Please design the seal between a small electronics box and its screwed lid, in a hand that may be held under water.

- The box's rim is flat, 43 by 45.5 mm outside, with walls 2 mm thick.
- In each corner a screw boss takes a 3.3 mm square out of the cavity. The screws stand 2.6 mm in from both outer edges.
- The lid lands metal to metal on a 4.1 mm square pad in each corner; the pad's inner corner is rounded to a radius of 1.5 mm. Between the pads it leaves a gap of 0.78 mm over the rim.
- A raised island on the lid stands 0.8 mm inside the cavity's wall.
- One short wall has four notches, 4 mm wide, filled by soft cable grommets that stand about 0.1 mm proud of the rim.

The lid is thin aluminium held only at its corners, so the closing force must stay low. It is opened for service. 300 a year.

A lid held only at its corners bows if the seal is stiff, so I choose soft silicone, 30 Shore A. It also closes over the grommets that stand 0.1 mm proud.

The sheet is 1 mm thick. The lid's pads fix the gap at 0.78 mm, so the squeeze is 0.22 / 1 = 22%, however hard the screws are tightened.

The ring follows the rim and is 2 mm wide along the walls. At each corner it steps inward and passes inside the screw, so no screw hole needs a seal of its own. There it narrows to 1.1 mm, between the boss's inner edge and the lid's pad, which it clears by 0.1 mm. All the corners are rounded, so the narrow places don't start a tear. The lid's island backs the ring from within.

A flat ring needs no mould: it is laser cut from sheet.

The part in CadQuery (millimetres):

```python
"""Gasket. 30 Shore A; it passes inside the screws.

It is drawn flat, in the hand's measures: BOX_Z runs along Y here, and the rim's near edge lies 26.5 mm from the origin.
"""

import cadquery as cq

BOX_HALF = 21.5
BOX_Z = (26.5, 72)
BOX_WALL = 2
BOSS = 3.3
LID_PAD = 4.1
GASKET_T = 1


def notched_box(inset, notch, radii):
    """The box's outline, drawn in by inset, with a square out of each corner; radii of the outer and the inner corners."""
    x, low, high, (outer, inner) = BOX_HALF - inset, BOX_Z[0] + inset, BOX_Z[1] - inset, radii
    plan = cq.Workplane("XY", origin=(0, (low + high) / 2, 0))
    wide = plan.rect(2 * x, high - low - 2 * notch).extrude(GASKET_T).edges("|Z").fillet(outer)
    tall = plan.rect(2 * (x - notch), high - low).extrude(GASKET_T).edges("|Z").fillet(outer)
    inner_corners = cq.selectors.BoxSelector(
        (-(x - notch) - 0.05, low + notch - 0.05, -1),
        (x - notch + 0.05, high - notch + 0.05, GASKET_T + 1),
    )
    return wide.union(tall).edges("|Z").edges(inner_corners).fillet(inner)


def pocket():
    """The board's pocket, with a boss for a lid screw in each corner."""
    return notched_box(BOX_WALL, BOSS, (1.6, 1.6))


result = notched_box(0, LID_PAD + 0.1, (2.4, 1.6)).cut(pocket())
```
